- Closes the side of a cast connector box on a robot. Service staff take it off to reach a circuit board.
- Datum: the box's front face and the lower edge of its rim.
- The front face is bolted to a flat face of the robot's base casting, which stands 2 mm out past the rim. The rim begins 1 mm behind that face.
- The rim is 255 mm high at the front, 190 mm deep at the bottom and 135 mm deep at the top, with 2 mm corners.
- Four M6 threads in the rim, given as back / up: 14/14, 14/241, 123/241 and 173/14 mm.
- A gasket of NBR rubber, 1 mm thick and 26 mm wide, lies between and is squeezed to 0.8 mm. Between the screws' bosses only the rim's wall presses on it, 8 mm thick and 13 mm at the front.
- The threads are 14 mm deep.
- Coolant splash, IP65 wanted. No load but the gasket's pressure and a hand.
- Yearly need: 400.

A flat plate is enough here, since the rim lies in one plane. It is laser cut from 6 mm 5052-H32 and painted, with no machining. The outline follows the rim, and its corners are rounded to 8 mm, so that none stands out. The gasket is covered to its edge. At the front the lid ends level with the rim, 1 mm behind the box's front face. Flush with that face it would meet the edge of the base casting, with no gap for paint or the cut's tolerance. The gasket's designer is asked to cut the gasket back by the same 1 mm.

The four holes are 6.6 mm. With 6 mm of lid and 2 mm of gasket, an M6 × 20 screw reaches 12 mm into the box, two diameters of thread.

Thickness and the gasket's softness are the real choice. The screws are up to 232 mm apart, and the lid bows outward between them, so the gasket is squeezed least at mid-span. Stiffness grows with the cube of thickness: 6 mm is 8 times as stiff as 3 mm. With four screws and the brief's gasket, neither is enough. Half the lid's depth, a strip 80 mm wide, bows by the whole 0.2 mm of squeeze under 0.33 N per mm of rim if it is 3 mm thick, and under 2.65 N/mm if it is 6 mm, even with its ends clamped. NBR squeezed by a fifth pushes back with about 1 MPa, or 8 N/mm on the 8 mm wall. So that gasket would lie loose at mid-span, and the box would miss IP65.

The gasket's designer is therefore asked for soft closed-cell NBR sponge, 3 mm thick and squeezed to 2 mm, with a steel spacer 12 mm across and 2 mm thick in each of its holes. The lid is 6 mm thick to suit. Such sponge pushes back with about 0.05 MPa, or 0.65 N/mm on the 13 mm wall at the front. Over the 227 mm between the screws there, an edge strip 40 mm wide bows by 0.45 mm, even with its ends free to turn, so over half of the 1 mm of squeeze is left. At 3 mm thick it would bow eight times as far under that push, more than the whole squeeze. The box stays as it is: more screws at the front and back would need bosses in the circuit board's way. Whether that holds IP65 must be tested with a water jet.

The model, in build123d:

```python
"""Box lid. The box's front face is at X = -410 and the rim's lower edge at Y = 45. X points forward, Y up, and Z out of the box, from the gasket."""

from typing import NamedTuple
from build123d import *

DUCT_X = -410
BOX_LOW = 45
BOX_HIGH = 300
BOX_BACK = -600
BOX_LEAN = 55
LID_T = 6  # stiff enough to squeeze a sponge gasket between four screws
X, Y, Z = Vector(1, 0, 0), Vector(0, 1, 0), Vector(0, 0, 1)
THREAD_PITCH = {4: 0.7, 5: 0.8, 6: 1, 8: 1.25, 10: 1.5, 12: 1.75, 16: 2, 20: 2.5, 24: 3}
CLEARANCE = {4: 4.5, 5: 5.5, 6: 6.6, 8: 9, 10: 11, 12: 13.5, 16: 17.5, 20: 22, 24: 26}


def facing(origin, normal):
    """A frame on a face, with z out of it."""
    return Plane(origin, Y if abs(normal.X) > 0.9 else X - normal * normal.X, normal).location


class Holes(NamedTuple):
    """Holes from the face `at` inward. kind: drill, flat (a counterbore), ream or tap."""

    at: Location
    points: list
    d: float
    depth: float
    kind: str = "drill"
    fine: float = 0
    tip: bool = False  # ends in the drill's point

    @property
    def pitch(self):
        return self.fine or THREAD_PITCH[self.d]

    @property
    def core(self):
        return round(self.d - self.pitch + 0.01, 1) if self.kind == "tap" else self.d

    @property
    def drilled(self):
        return self.depth + (2 * self.pitch if self.kind == "tap" else 0)

    def places(self):
        return [self.at * Pos(*p) for p in self.points]

    def seen(self, frame):
        return self._replace(at=frame * self.at)

    def solids(self):
        tool = Solid.make_cylinder(self.d / 2, self.depth, Plane.XY.offset(-self.depth))
        if self.kind == "tap":
            tool = tool.fuse(Solid.make_cylinder(self.core / 2, self.drilled, Plane.XY.offset(-self.drilled)))
        if self.tip:
            tool = tool.fuse(Solid.make_cone(0, self.d / 2, 0.3 * self.d, Plane.XY.offset(-self.depth - 0.3 * self.d)))
        return [tool.moved(p) for p in self.places()]


class Bore(NamedTuple):
    """A round cut that rises `depth` from its floor `at`; a ring if it has an inner diameter. fit: its wall locates a mate."""

    at: Location
    d: float
    depth: float
    inner: float = 0
    fit: bool = False

    def solids(self):
        tool = Solid.make_cylinder(self.d / 2, self.depth)
        return [(tool.cut(Solid.make_cylinder(self.inner / 2, self.depth)) if self.inner else tool).moved(self.at)]


class Flat(NamedTuple):
    """A milled face, w x h, with the cutter's corners."""

    at: Location
    w: float
    h: float
    depth: float

    def solids(self):
        tool = Solid.make_box(self.w, self.h, self.depth, Plane((-self.w / 2, -self.h / 2, 0)))
        return [tool.fillet(10, tool.edges().filter_by(Axis.Z)).moved(self.at)]


class Flank(NamedTuple):
    """A wall along x that is milled with the cutter's side, `depth` high over its floor; the air is on +y."""

    at: Location
    length: float
    depth: float

    def solids(self):
        return [Solid.make_box(self.length, 20, self.depth, Plane((-self.length / 2, 0, 0))).moved(self.at)]


def machine(cuts):
    """Takes faces, bores and holes off the part that is being built."""
    for kinds in ((Bore, Flat, Flank), (Holes,)):
        if tools := [s for cut in cuts if isinstance(cut, kinds) for s in cut.solids()]:
            add(tools, mode=Mode.SUBTRACT)


def outline(plane, points, radius=0):
    """A polygon with round corners; a point's third number is its own radius."""
    with BuildSketch(plane) as sketch:
        Polygon(*[p[:2] for p in points], align=None)
        for x, y, r, *_ in ((*p, radius) for p in points):
            if r:
                fillet(sketch.vertices().sort_by_distance((x, y, 0))[0], r)
    face = sketch.sketch.face()
    return face if face.normal_at().dot(plane.z_dir) > 0 else -face


level = lambda z, x=0, y=0, way=Z: facing((x, y, z), way)
LID_POINTS = [(DUCT_X - 14, BOX_LOW + 14), (DUCT_X - 14, BOX_HIGH - 14), (BOX_BACK + BOX_LEAN + 12, BOX_HIGH - 14), (BOX_BACK + 17, BOX_LOW + 14)]


def box_outline(plane, inset=0, front=0, radius=8):
    x = DUCT_X - inset + front
    return outline(plane, [(x, BOX_LOW + inset), (x, BOX_HIGH - inset), (BOX_BACK + BOX_LEAN + 0.8 * inset, BOX_HIGH - inset), (BOX_BACK + 1.2 * inset, BOX_LOW + inset)], radius)


with BuildPart() as lid:
    extrude(box_outline(Plane.XY, front=-1), LID_T)  # level with the rim, clear of the base casting
    machine([Holes(level(LID_T), LID_POINTS, CLEARANCE[6], LID_T + 1)])

result = lid.part
```
